All cables and air for a robot enter through one removable plate at the back of its iron base.

- It closes a window 300 mm wide and 114 high. The flat land round the window is 355 mm wide and reaches 35 mm above and 42 mm below it. A 1 mm rubber gasket lies between.
- One power socket: body 86 × 36, flange 118 × 46, four M4 at ±52, ±16 mm.
- Two signal sockets: body 28 mm round, flange 42 square, four M4 at ±16, ±16 mm.
- One bulkhead air union, M16.
- One M4 earth point on the inside.
- Plugs are pulled by hand; coolant spray, IP67.
- The sockets must come off from outside with the plate in place.
- 800 plates a year.

A flat plate does everything asked once its threads are sealed, so it is laser-cut from 4 mm S235, 344 × 162 mm. Four millimetres give an M4 thread 4 / 0.7 = 5.7 turns. The thirteen socket and earth threads can therefore be tapped straight into the plate, and the sockets unscrew from outside without nuts.

The three sockets stand in one row, 15 mm below the middle. That leaves room above them for the air union and the earth point. Each cut-out is 1 mm larger than its socket's body.

Sealing needs even pressure on the gasket. Sixteen M6 screws run round the edge, 54 mm apart along the long sides and 70 mm apart at the ends. The outer rim has a 0.4 mm chamfer for the hands that pull the plugs. Zinc plating protects the plate and keeps the earth point conductive.

The thirteen M4 threads go right through the plate. No flange covers the earth thread outside, so coolant would creep along a dry screw into the base, and the plate would miss IP67. All thirteen screws therefore go in with medium-strength threadlocker over their whole engaged length. It fills the threads, yet a hand key still undoes the sockets' twelve screws from outside; a socket that is refitted gets it afresh. A toothed washer between earth terminal and plate carries the current past the sealed thread.

CAD program (CadQuery, mm):

```python
"""Connector plate, seen from outside: x to the right, y up. The origin is the middle of the face on the gasket, and z points outward."""

import cadquery as cq

EDGE_BREAK = 0.4  # on the open edges of plates that are too large to tumble
CLEAR = {3: 3.4, 4: 4.5, 5: 5.5, 6: 6.6, 8: 9, 10: 11, 12: 13.5, 16: 18.5}


def grid(us, vs):
    return [(u, v) for u in us for v in vs]


def moved(points, by):
    return [(u + by[0], v + by[1]) for u, v in points]


PLATE_T = 4
CONNECTOR_PLATE = (344, 162)
CONNECTOR_SCREWS = grid(range(-162, 163, 54), (-70, 70)) + grid((-162, 162), (0,))
POWER_SOCKET_AT, POWER_SOCKET, POWER_SOCKET_SCREWS = (-70, -15), (86, 36), grid((-52, 52), (-16, 16))
ROUND_SOCKETS_AT, ROUND_SOCKET, ROUND_SOCKET_SCREWS = [(40, -15), (105, -15)], 28, grid((-16, 16), (-16, 16))

SOCKET_THREADS = moved(POWER_SOCKET_SCREWS, POWER_SOCKET_AT) + [p for at in ROUND_SOCKETS_AT for p in moved(ROUND_SOCKET_SCREWS, at)]
EARTH_AT = [(-140, 25)]
AIR_INLET = [(75, 32)]

power_socket_opening = (
    cq.Workplane("XY")
    .center(*POWER_SOCKET_AT)
    .rect(POWER_SOCKET[0] + 1, POWER_SOCKET[1] + 1)
    .extrude(PLATE_T)
    .edges("|Z")
    .fillet(3)
)

plate = (
    cq.Workplane("XY")
    .rect(*CONNECTOR_PLATE)
    .extrude(PLATE_T)
    .edges("|Z")
    .fillet(8)
    .faces(">Z")
    .edges()
    .chamfer(EDGE_BREAK)
    .cut(power_socket_opening)
)

result = (
    plate.faces(">Z")
    .workplane(origin=(0, 0, PLATE_T))
    .pushPoints(ROUND_SOCKETS_AT)
    .hole(ROUND_SOCKET + 1)
    .pushPoints(CONNECTOR_SCREWS)
    .hole(CLEAR[6])
    .pushPoints(SOCKET_THREADS + EARTH_AT)
    .hole(4)  # tapped M4 right through; threadlocker on the screws seals them
    .pushPoints(AIR_INLET)
    .hole(16.5)
)
```
